The reducer that turns a gantry's gripper needs a cover against knocks and powder. Two of these, set face to face, enclose it; each must come off while the gripper stays on. 24 a year.

Measured from the centre of the flange above the reducer, at its top face, in mm:
- The flange is 326 wide (x), 296 deep (y) and 18.8 thick. Its x sides have M5 threads 9.4 down, at y ±22 and ±90.
- The reducer below is 320 x 290 at most.
- The gripper's top plate turns 152.8 down.
- An oil plug faces each x side, 98 down. Seen from that side, it lies 76 to the left of the middle. It needs a 70 opening, closed by a snap-in cap.

To come off sideways, each cover has to be a U that embraces half the flange. It is folded from 1.9 mm DC01, 330 mm wide outside and 151 mm deep, with two bends. Each half stops 0.5 mm short of the middle, so the pair meets with a 1 mm seam and never jams.

Inside, it is 326 mm wide and sits directly on the flange's sides, where two M5 screws a side hold it. At the closed end it has 2 mm of play.

The height is 156 mm. It starts 11 mm above the flange's top face and ends 145 mm below it, nearly 8 mm clear of the turning plate.

The 70 mm opening is in one side only. Turned half round, the same piece puts its opening at the other plug, so one cut pattern serves both. Laser-cut, folded and painted, it carries no load.

The model, in build123d:

```python
"""Shroud. Half of the black block round the gripper's reducer. z = 0 is its lower edge, 145 below the flange's top face."""

from collections import namedtuple
from build123d import *

X = Vector(1, 0, 0)
Z = Vector(0, 0, 1)
BOTH = (-1, 1)
SHEET, BEND_R = 1.9, 2
SEAT = 18.8
FLANGE = (326, 296)
SHROUD_H, SHROUD_TOP, SHROUD_BOLT_Y = 156, 11, (22, 90)
SHROUD_CAP, SHROUD_CAP_AT = (70, 90, 22), (76, 47)  # hole, across and proud; the reducer's oil plugs are reached through the hole
Row = namedtuple("Row", "kind size depth points along")
CLEARANCE = {3: 3.4, 4: 4.5, 5: 5.5, 6: 6.6, 8: 9, 10: 11, 12: 13.5, 16: 17.5, 20: 22}
COUNTERBORE = {4: (8, 5), 5: (10, 8.5), 8: (15, 9), 10: (18, 11), 12: (20, 13)}
THREAD_PITCH = {3: 0.5, 4: 0.7, 5: 0.8, 6: 1, 8: 1.25, 10: 1.5, 12: 1.75, 16: 2, 20: 2.5}


def row(kind, size, depth, points, along=-Z):
    """kind: "drilled" or "reamed" to size; "clear", "sunk" (counterbored), "tapped" (through) or "blind" (tapped) for a screw of that size;
    "fine" is tapped through with the fine thread of a gland or a buffer."""
    return Row(kind, size, depth, [Vector(p) for p in points], along)


SHROUD_HOLES = [row("clear", 5, SHEET, [(-s * (FLANGE[0] / 2 + SHEET), -y, SHROUD_H - SHROUD_TOP - SEAT / 2) for y in SHROUD_BOLT_Y], s * X) for s in BOTH]
SHROUD_PORT = row("drilled", SHROUD_CAP[0], SHEET, [(FLANGE[0] / 2 + SHEET, -SHROUD_CAP_AT[0], SHROUD_CAP_AT[1])], -X)


def mouths(r):
    return [Plane(p, z_dir=-r.along).location for p in r.points]


def pilot_depth(r):
    """A blind thread's core hole runs three pitches past it."""
    return r.depth + 3 * THREAD_PITCH[r.size]


def drill(rows):
    """Cuts the rows into the part that is being built."""
    for r in rows:
        with Locations(*mouths(r)):
            if r.kind == "sunk":
                CounterBoreHole(CLEARANCE[r.size] / 2, COUNTERBORE[r.size][0] / 2, COUNTERBORE[r.size][1], r.depth + 1)
            elif r.kind == "blind":
                Hole(r.size / 2, r.depth)
                Hole((r.size - THREAD_PITCH[r.size]) / 2, pilot_depth(r))
            else:
                Hole((CLEARANCE[r.size] if r.kind == "clear" else r.size) / 2, r.depth + 1)


HALF = SHEET / 2


def channel(width, depth, seam=0):
    return [(HALF - width / 2, -seam), (HALF - width / 2, HALF - depth), (width / 2 - HALF, HALF - depth), (width / 2 - HALF, -seam)]


SHROUD_SECTION = channel(FLANGE[0] + 2 * SHEET, FLANGE[1] / 2 + SHEET + 2, 0.5)


def sheet_along(edge):
    sides = [[edge @ t + (edge % t).cross(Z) * s * HALF for t in (0, 0.5, 1)] for s in BOTH]
    with BuildSketch() as shape:
        with BuildLine():
            for a, b, c in sides:
                Line(a, c) if edge.geom_type == GeomType.LINE else ThreePointArc(a, b, c)
            for k in (0, 2):
                Line(sides[0][k], sides[1][k])
        make_face()
    return shape.sketch


def folded(section):
    """The sheet along a section's middle line, with its bend radii."""
    with BuildLine() as middle:
        FilletPolyline(*section, radius=BEND_R + HALF)
    with BuildSketch() as shape:
        for edge in middle.edges():
            add(sheet_along(edge))
    return shape.sketch


with BuildPart() as part:
    extrude(folded(SHROUD_SECTION), amount=SHROUD_H, dir=Z)
    drill([*SHROUD_HOLES, SHROUD_PORT])

result = part.part
```
